A walking exoskeleton has a width scale on each side of its back: a thin metal strip that reaches 80 mm out sideways from the frame, behind two round tubes that lie one above the other. Its free end needs a support, so that it doesn't bend or rattle when somebody leans on it or wipes it.

- Datum: the line midway between the tubes, in the plane of their axes. For this piece, up is from there to the scale, away from the wearer.
- Tubes: 31.9 mm outside, axes 31 mm to each side of the datum. They are fixed and painted.
- Scale: 26 mm wide, centred, its underside 28 mm from the plane of the axes.
- An 8 mm threaded rod turns on the datum line and must stay clear.
- The support sits within the last 20 mm of the scale and may not show beyond its end.
- Load: a hand's push, about 50 N.
- 120 a year, used indoors.

The job is to fill an odd space between two tubes and a strip, under a small load. Printed PA12 does that without a tool, and 120 a year would not repay a mould.

The section is a block with two hollows of 32 mm diameter that sit on the tubes. They centre the piece and give it surface for glue, so it needs no screws and no holes in the tubes. Its top is 26 mm wide, as wide as the scale, and lies 28 mm above the axes, so the strip rests flat on it. From there the flanks slope out to 50 mm over the tubes.

The underside stops 9 mm above the datum, which leaves 5 mm to the turning rod. A length of 14 mm along the tubes is enough to keep it from rocking, and it fits in the 20 mm allowed.

The model, in CadQuery:

```python
"""Scale saddle."""

import cadquery as cq

TUBE_X = 31
SLEEVE_OD = 32
SPINE_DEEP = 28
WING_HALF = 13
SADDLE_L = 14

TUBES = [(-TUBE_X, 0), (TUBE_X, 0)]


def make_scale_saddle():
    """Sits on both sleeves, under the free end of a width scale."""
    half = [(TUBE_X - 6, 9), (TUBE_X - 6, 18), (WING_HALF, SPINE_DEEP)]
    return (
        cq.Workplane("XY")
        .polyline(half + [(-x, y) for x, y in reversed(half)])
        .close()
        .extrude(-SADDLE_L)
        .edges(cq.selectors.BoxSelector((-TUBE_X, 17, -SADDLE_L), (TUBE_X, 19, 0)))
        .fillet(2)
        .faces(">Z")
        .workplane(origin=(0, 0, 0))
        .pushPoints(TUBES)
        .hole(SLEEVE_OD)
    )


result = make_scale_saddle()
```
